Two of these stand one behind the other and carry a robot's head, tablet, chest panels and walking handle.
- Foot: on a deck 610 above the floor, held by an M8 screw from below that reaches 17.5 into the post.
- Top: a plate whose underside lies at 1,222, held by one M8 countersunk screw on the same axis.
- The posts' axes are 50 apart, and the panels' inner faces lie 20 in front of the first axis and 20 behind the second.
- Panels, shelf, camera and handle attach by M6 screws at various heights, on the front, rear and both sides. Some will be moved later.
- A user's weight on the handle gives 279 N m at the foot. Assume that one post may have to take it all.
- Twenty a year.

So many attachments at heights that may change call for slots, not drilled holes. A 40 x 40 slotted profile in 6063-T6 has a groove of 8.2 mm in every face, and its half width of 20 meets the panels directly. Slot nuts then take M6 screws at any height.

Its section modulus is about 4,850 mm³, so 279 N m on one post gives 58 MPa, well within the alloy's strength.

The post is sawn to 612, the distance from deck to top plate. The profile's 6.8 mm core hole is already the tapping size for M8, so each end only needs a tap, 22 deep. That takes the lower screw's 17.5 with room to spare.

The model, in CadQuery:

```python
"""Mast post; z = 0 is its foot on the deck, 610 above the floor."""

import cadquery as cq

CORE = {2: 1.6, 2.5: 2.05, 3: 2.5, 4: 3.3, 5: 4.2, 6: 5, 8: 6.8}

DECK_TOP = 610


def slotted_profile(length, side, mouth, lip, room, depth, root, core):
    """An aluminium profile of one square cell, with a T-slot in each side and a core hole."""
    half, mouth, room = side / 2, mouth / 2, room / 2
    floor, lip = half - depth, half - lip
    flank = [(half + 1, mouth), (lip, mouth), (lip, room), (floor + room - root / 2, room), (floor, root / 2)]
    groove = cq.Workplane("XY").polyline(flank + [(x, -y) for x, y in flank[::-1]]).close().extrude(length)
    hollows = (
        cq.Workplane("XY")
        .rarray(half + room, half + room, 2, 2)
        .rect(half - room - 3.2, half - room - 3.2)
        .extrude(length)
        .edges("|Z")
        .fillet(1)
    )
    profile = (
        cq.Workplane("XY")
        .rect(side, side)
        .extrude(length)
        .edges("|Z")
        .fillet(side / 13)
        .cut(hollows)
    )
    for angle in (0, 90, 180, 270):
        profile = profile.cut(groove.rotate((0, 0, 0), (0, 0, 1), angle))
    return profile.cut(cq.Workplane("XY").circle(core / 2).extrude(length))


MAST_TOP = 1222
MAST_SLOT = dict(side=40, mouth=8.2, lip=4.5, room=20, depth=12.2, root=11.6, core=CORE[8])
THREAD, THREAD_DEPTH = 8, 22  # M8 in both ends of the core hole

post = (
    slotted_profile(MAST_TOP - DECK_TOP, **MAST_SLOT)
    .faces("<Z")
    .workplane(origin=(0, 0, 0))
    .hole(THREAD, THREAD_DEPTH)
    .faces(">Z")
    .workplane(origin=(0, 0, MAST_TOP - DECK_TOP))
    .hole(THREAD, THREAD_DEPTH)
)

result = post
```
